A drone's electronics must lift out of the nose as one unit, to uncover the batteries below. The carrier rests on two cross bars, from 223 to 243 and from 442 to 462 mm aft, with M3 threads at 234 and 451 mm, 95 mm to each side of the middle; it may be up to 240 mm wide, to clear the nose cover's frame on both sides. It holds a power board of 170 x 90 mm with six M3 holes (three across at 80 mm, two rows 80 mm apart), an autopilot of 50 x 82 mm, a receiver of 28 x 47 mm and a satellite antenna 54 mm across, all light. Yearly need: 100.

The load is a few hundred grams, so 3 mm birch plywood is enough, laser cut with all its holes in one pass. The tray measures 210 x 235 mm and laps 18 mm onto both bars. Four M3 screws in 3.2 mm holes hold it.

The space between the bars sets the arrangement. The power board is centred 395 mm aft, so it ends 2 mm ahead of the rear bar, and the lock nuts under its rear row stay clear of that bar. The autopilot is on the middle line at 285 mm, with receiver and antenna 72 mm to either side.

Wood is cut away under the board in two windows of 64 x 90 mm, which leave strips for its three columns of screws. The autopilot has a smaller window and the antenna a 30 mm hole. Each leaves a rim for foam tape.

CAD program (FreeCAD, mm):

```python
"""Avionics tray."""

import FreeCAD as App
import Part
from FreeCAD import Vector

PLY_FLOOR = 3
TRAY_SPAN, TRAY_HALF, TRAY_LAP = (225, 460), 105, 18  # front and rear edge, mm aft; half the width; lap on each bar
BOARD_SIZE = (170, 90)
BOARD_HOLES = (160, 80)
BOARD_ALONG = 395
AUTOPILOT_AT = (0, 285)
GPS_AT = (72, 285)
AUTOPILOT_SIZE = (50, 82, 16)
GPS_SIZE = (54, 15)


def rounded_plate(at, length, width, radius):
    plate = Part.makeBox(length, width, PLY_FLOOR, Vector(at[0] - length / 2, at[1] - width / 2, 0))
    corners = [e for e in plate.Edges if e.BoundBox.ZLength > PLY_FLOOR / 2]
    return plate.makeFillet(radius, corners)


def holes(places, d):
    return [Part.makeCylinder(d / 2, PLY_FLOOR, Vector(x, y, 0)) for x, y in places]


CLEAR = 3.2


def tray_screws():
    return [(side * (TRAY_HALF - 10), along) for along in (TRAY_SPAN[0] + TRAY_LAP / 2, TRAY_SPAN[1] - TRAY_LAP / 2) for side in (1, -1)]


def board_screws():
    return [(x * BOARD_HOLES[0] / 2, y * BOARD_HOLES[1] / 2) for y in (-1, 1) for x in (1, 0, -1)]


tray = rounded_plate((0, sum(TRAY_SPAN) / 2), 2 * TRAY_HALF, TRAY_SPAN[1] - TRAY_SPAN[0], 8)

cuts = holes(tray_screws(), CLEAR)
cuts += holes([(x, BOARD_ALONG + y) for x, y in board_screws()], CLEAR)
for side in (1, -1):
    cuts.append(rounded_plate((side * BOARD_HOLES[0] / 4, BOARD_ALONG - 3), BOARD_HOLES[0] / 2 - 16, BOARD_SIZE[1], 12))
cuts.append(rounded_plate(AUTOPILOT_AT, AUTOPILOT_SIZE[0] - 20, AUTOPILOT_SIZE[1] - 24, 10))
cuts += holes([GPS_AT], GPS_SIZE[0] - 24)

result = tray.cut(cuts)
Part.show(result)
```
